- Guides a band saw's frame on the second of its two upright columns, which stand 855 mm apart. The first column already fixes the frame sideways, so this bush may hold it only in front and behind.
- Column: chromed steel, 114.95 mm in diameter.
- Housing: 128 mm bore, at least 69 mm deep behind an 8 mm wiper.
- Sideways, the frame closes by about 0.5 mm when the band is tensioned (an estimate).
- Grease: comes through a 10 mm hole in the housing's wall, 30 mm from the bush's wiper end, or from the space behind the bush.
- Load: 0.48 kN forward or back, from the pull at the teeth; one bush may have to take it all.
- Motion: 426 mm up and down, 35 mm/s at most.
- Chips and coolant outside the wiper.
- Two in each saw, 600 a year.

If two round bushes held the frame on two columns, any change in their distance would jam it. This bore is therefore turned round to 115.15 mm and then lengthened by 1.5 mm sideways. The frame can shift 0.75 mm either way, more than the 0.5 mm expected, while front and back keep a close fit.

That fit is 0.20 mm as turned. The outside measures 128.06 mm, so the bush is pressed into its housing, which closes the bore a little further.

CuSn12 runs well on chrome with grease. The bush is 50 mm long, and the pressure is tiny: 480 N / (115 x 44 mm) = 0.1 N/mm².

An outer groove, 16 mm wide, lies under the housing's grease hole. Two 4 mm holes lead from it to a 6 mm groove inside, one in front and one behind, just where the bush bears. It is turned from cast tube, and the outside is ground true after the bore has been lengthened.

The part in build123d (millimetres):

```python
"""Slide bush. Bears on the second column in front and behind only, so that the two columns cannot bind."""

from build123d import *

X, Y, Z = Vector(1, 0, 0), Vector(0, 1, 0), Vector(0, 0, 1)
ORIGIN = (0, 0, 0)
CUT = Mode.SUBTRACT


def about(size, middle=0):
    """The two ends of a size that is centred on middle."""
    return middle - size / 2, middle + size / 2


def at(point, way=Z, across=None):
    """The place of a piece whose z points along way and whose x points across."""
    return Plane(point, across or (Y if abs(way.X) > 0.9 else X), way).location


PRESS = 0.03
COLUMN_D = 115
BUSH_D = 128
BUSH_L = 50
BUSH_BORE = COLUMN_D + 0.15  # as turned; pressed in, it closes to a running fit on the chromed column
BUSH_FLOAT = 1.5  # of the second column's bushes along x, as the frame closes by 0.5 under the band's pull
BUSH_GROOVES, BUSH_GROOVE_DEPTH = ((-25, -19), (-33, -17)), 1.5  # for grease, inside and outside


def rods(d, starts, way, length, mode=Mode.ADD):
    with Locations(*[at(p, way) for p in starts]):
        Cylinder(d / 2, length, align=(Align.CENTER, Align.CENTER, Align.MIN), mode=mode)


def hole(d, start, way, depth):
    rods(d, [start], way, depth, CUT)


def oblong(u, v, *radius):
    """A rectangle, with round corners if a radius is given."""
    return [(u[0], v[0], *radius), (u[1], v[0], *radius), (u[1], v[1], *radius), (u[0], v[1], *radius)]


def slots(width, length, places, depth):
    """Slots along x of each place, length between their centres."""
    with BuildSketch(*[Plane(p) for p in places]) as outline:
        SlotCenterToCenter(length, width)
    extrude(outline.sketch, depth, mode=CUT)


def turned(profile, mode=Mode.ADD):
    """A profile of (radius, z) revolved about z."""
    with BuildSketch(Plane.XZ) as section:
        Polygon(*profile, align=None)
    revolve(section.sketch, Axis.Z, mode=mode)


def stepped(start, *steps, bore=0, lead=0.0):
    """A shaft or ring along z: each step is a diameter and the z at which it ends; lead chamfers both ends."""
    profile, z = [], start
    for d, end in steps:
        profile, z = profile + [(d / 2, z), (d / 2, end)], end
    if lead:
        first, last = profile[0][0], profile[-1][0]
        profile = [(first - lead, start), (first, start + lead), *profile[1:-1], (last, z - lead), (last - lead, z)]
    turned([(bore / 2, start), *profile, (bore / 2, z)])


def make_column_bush():
    with BuildPart() as p:
        stepped(-BUSH_L, (BUSH_D + 2 * PRESS, 0), bore=BUSH_BORE, lead=1)
        for r, span in zip((COLUMN_D / 2, BUSH_D / 2), BUSH_GROOVES):
            turned(oblong(about(2 * BUSH_GROOVE_DEPTH, r), span), CUT)
        hole(4, (0, -BUSH_D, sum(BUSH_GROOVES[0]) / 2), Y, 2 * BUSH_D)
    return p.part


with BuildPart() as p:
    add(make_column_bush())
    slots(BUSH_BORE, BUSH_FLOAT, [at(ORIGIN, -Z)], BUSH_L)

result = p.part
```
